- First rotor of a two-stage axial fan: it drives air along its axis toward the motor's base.
- Datum: the open rim of the motor's rotor cup, on the axis.
- Cup: 21.4 mm across at its closed end, 14 high, with 0.6° of draft, closed end toward the incoming air. The impeller is bonded over it.
- Duct: 37.6 bore at the rim, widening to 37.9 at 14 mm; it ends at 16.5 mm.
- Turns at 15,800 rpm, counter-clockwise seen from the incoming air, on a 9.6 W motor.
- Three fixed vanes follow it, then a rotor with four blades.
- Each one is balanced with its cup by adding putty.
- Runs continuously in dusty indoor air; fire class V-0.
- 60,000 a year.

At 15,800 rpm the tips move at 30 m/s, which puts only about 1.4 MPa into a plastic of 1.5 g/cm³. Strength is easy, and stiffness and accuracy matter more, so I mould it in PBT-GF30 V0.

Five blades share no factor with the three vanes or the four blades behind, so their pulses don't coincide. Each blade covers 36° of its 72°, and with no overlap along the axis a two-plate mould releases it without slides. The blades rise 12.5 mm, which makes them steeper at the root, where they move more slowly. The tips are 36.8 mm across at mid-height and clear the bore by at least 0.3.

Inside the hub, six ribs grip the cup by 0.06 on the diameter and centre it. Between them is 0.15 mm a side for epoxy. Three dimples in the hub's front take the balancing putty of the outer plane; a step inside the cup's rim takes that of the inner one.

CAD program (CadQuery, mm):

```python
"""Inlet impeller."""

from math import cos, radians, tan
import cadquery as cq

DRAFT = 0.6
BORE = 38
CUP_D = 21.4
CUP_H = 14
CUP_EDGE = 0.4
BOND, GRIP, RIB_W = 0.3, 0.06, 1.2  # on the cup's diameter: room for epoxy, and the grip of six ribs that centre it; then the ribs' width
HUB_D, HUB_EDGE = 24, 0.6
DIMPLE_D, DIMPLE_H, DIMPLE_R, DIMPLE_ANGLE = 2.8, 0.4, 7.3, 47
HUB_H, TIP_D = 15.3, 36.8
INLET_BLADES = dict(count=5, span=36, rise=12.5, hand=1, camber=1.8, thick=(2, 2.2, 1))  # thick: along the axis, at foot, middle and top
BLADE_Z, NOSE = 1.2, 0.15


def slope(height):
    return height * tan(radians(DRAFT))


def cone(bottom_r, top_r, height):
    return cq.Workplane(obj=cq.Solid.makeCone(bottom_r, top_r, height))


def ribbed(seat, d):
    """The room for a glued part of diameter d, with six ribs that centre it; seat gives its shape at any diameter."""
    room = seat(d + BOND)
    rib = cq.Workplane("XY").box(2 * d, RIB_W, CUP_H, centered=(True, True, False))
    for angle in (0, 60, 120):
        room = room.cut(rib.rotate((0, 0, 0), (0, 0, 1), angle))
    return room.union(seat(d - GRIP))


def blade(span, rise, hand, camber, thick, floor=None):
    """One cambered blade, steeper at the root than at the tip. With floor: the room from its middle down to that height."""
    sections = []
    for x in (CUP_D / 2 * cos(radians(span / 2)), BORE / 2):
        y = hand * x * tan(radians(span / 2))
        middle = [(-y, BLADE_Z), (0, BLADE_Z + rise / 2 + camber), (y, BLADE_Z + rise)]
        sketch = cq.Workplane("YZ", origin=(x, 0, 0))
        if floor is None:
            upper, lower = [
                [(u + hand * back, v + up * t / 2) for (u, v), back, t in zip(middle, (NOSE, 0, -NOSE), thick)]
                for up in (1, -1)
            ]
            outline = (
                sketch.spline(upper, parameters=[0, 0.5, 1])
                .lineTo(*middle[2])
                .lineTo(*lower[2])
                .spline([lower[1], lower[0]], parameters=[0, 0.5, 1], includeCurrent=True)
                .lineTo(*middle[0])
                .close()
            )
        else:
            outline = (
                sketch.spline(middle, parameters=[0, 0.5, 1])
                .lineTo(y, floor)
                .lineTo(-y, floor)
                .close()
            )
        sections.append(outline.val())
    tips = cone(TIP_D / 2 + slope(HUB_H / 2), TIP_D / 2 - slope(HUB_H / 2), HUB_H)
    return cq.Workplane(obj=cq.Solid.makeLoft(sections, True)).intersect(tips)


def cup(d):
    """Outside of the motor's drawn rotor cup"""
    return cone(d / 2 + slope(CUP_H), d / 2, CUP_H).edges(">Z").fillet(CUP_EDGE)


blades = dict(INLET_BLADES)
count = blades.pop("count")

foot = HUB_D / 2 + slope(HUB_H)
# under a blade the hub's draft runs the other way
pad = blade(**blades, floor=0).intersect(cone(foot + 0.05, foot + 0.05 + slope(HUB_H), HUB_H))
vane = blade(**blades)

part = cone(foot, HUB_D / 2, HUB_H).edges(">Z").fillet(HUB_EDGE)
vanes = cq.Workplane("XY").newObject(
    [
        shape.rotate((0, 0, 0), (0, 0, 1), i * 360 / count).val()
        for i in range(count)
        for shape in (vane, pad)
    ]
)
part = part.union(vanes).cut(ribbed(cup, CUP_D))

# three dimples take the balancing putty of the outer plane
result = (
    part.copyWorkplane(cq.Workplane("XY", origin=(0, 0, HUB_H)))
    .polarArray(DIMPLE_R, DIMPLE_ANGLE, 360, 3)
    .hole(DIMPLE_D, DIMPLE_H)
)
```
